The scraper blade of a barn robot has a hinged wing at each end. The wing turns on this upright pin and also slides 15 mm up and down on it.

- Datum: the top face of the upper lug. Two lugs, each 12 mm thick and bored 30.5 mm, hold the pin; the lower one's underside is 176 mm down.
- The wing's two plastic bushes are bored 31 mm and 45 mm long. At mid-float their middles are 47.5 mm from the middle of the nearer lug.
- A plate 6 mm thick with a 16 mm hole lies on the upper lug. It is to be joined to the pin and keeps it from turning or dropping.
- Load: 19.5 kN sideways through the bushes, when the whole push is on the wing's tip. Its line stays 93 mm below the datum, however high the wing floats.
- Stands in manure, and must come out after years.
- 240 a year.

Manure would rust a plain steel pin into its lugs and roughen the surface on which the bushes slide, so this is stainless, of the duplex grade 1.4462. Ground bar of 30 mm needs no turning on its long part.

It is 180 mm long under the plate, so it stands 4 mm out below the lower lug. At the top I turn a spigot 15.8 mm across and 10 mm long. It passes through the 6 mm plate and leaves 4 mm for a weld from above, with duplex filler 2209. Chamfers of 1.5 mm help the pin through lugs and bushes.

Bending decides the grade. The lower lug takes 10.3 kN, which at 47.5 mm gives about 490 N m, or 185 MPa. With the wing at the top of its float the lever is 62.5 mm and the stress about 240 MPa. Soft 304 yields at around 200 MPa. The stress is a fifth above that, so the full push could bend a pin of 304 there. The bores leave no room for a thicker pin. Duplex 1.4462 yields at 450 MPa or more, 1.8 times the highest stress, at the same 30 mm.

CAD program (build123d, mm):

```python
"""Wing pin."""

from build123d import *

WASHER = {6: (6.4, 12, 1.6), 8: (8.4, 16, 1.6), 12: (13, 24, 2.5), 20: (21, 37, 3), "heavy 12": (13, 30, 6)}
STRUT_EYE_W = 10
CHANNEL_W = 130
BIG_PIN = 30
END_PLAY = 0.5  # between welded and galvanised faces
FLAG_T = 6
FLAG_SPIGOT = 16
FLAP_LUG_T = 10
FLAP_LUG_X = 7
FLAP_FLANGE = 3
FLAP_FORK = FLAP_LUG_X + FLAP_LUG_T + FLAP_FLANGE
LEVER_X = 17
LEVER_T = 8
WING_FLOAT = 15
KNUCKLE_L = 114
KNUCKLE_Z = 93
WING_FLANGE = 4
WING_LUG_T = 12
WING_LUG_ZS = (KNUCKLE_Z - WING_FLANGE - WING_FLOAT - WING_LUG_T, KNUCKLE_Z + KNUCKLE_L + WING_FLANGE + WING_FLOAT)
WING_LUG_GAP = WING_LUG_ZS[1] - WING_LUG_ZS[0] - WING_LUG_T
PIN_GRIP = {"guide": CHANNEL_W, "flap": 2 * FLAP_FORK + WASHER[20][2] + END_PLAY, "wing": WING_LUG_GAP + 2 * WING_LUG_T,
            "lift": 2 * (LEVER_X + LEVER_T) + 3, "strut": STRUT_EYE_W + 1}


def outline(points, plane=Plane.XY):
    """A polygon; a third number rounds that corner."""
    with BuildSketch(plane) as sketch:
        corners = [p[:2] for p in points]
        turn = sum(a[0] * b[1] - a[1] * b[0] for a, b in zip(corners, corners[1:] + corners[:1]))
        Polygon(*(corners if turn > 0 else corners[::-1]), align=None)
        for p in points:
            if len(p) == 3:
                fillet(sketch.vertices().sort_by_distance((p[0], p[1], 0))[0], p[2])
    return sketch.sketch


def stepped(steps, bore=0, edge=0):
    """Half section, in XZ, of a round piece from (diameter, from, to) steps; edge chamfers the ends and the bore."""
    outer = [(d / 2, z) for d, z0, z1 in steps for z in (z0, z1)]
    (r0, z0), (r1, z1), r = outer[0], outer[-1], bore / 2
    inner = [(r, z1), (r, z0)]
    if edge:
        outer = [(r0 - edge, z0), (r0, z0 + edge), *outer[1:-1], (r1, z1 - edge), (r1 - edge, z1)]
    if edge and bore:
        inner = [(r + edge, z1), (r, z1 - edge), (r, z0 + edge), (r + edge, z0)]
    return outline(outer + inner, Plane.XZ)


d = BIG_PIN  # ground bar of duplex stainless 1.4462; soft 304 would bend
grip = PIN_GRIP["wing"]

with BuildPart() as part:
    revolve(stepped([(d, -grip - 4, 0), (FLAG_SPIGOT - 0.2, 0, FLAG_T + 4)], edge=1.5), Axis.Z)

result = part.part
```
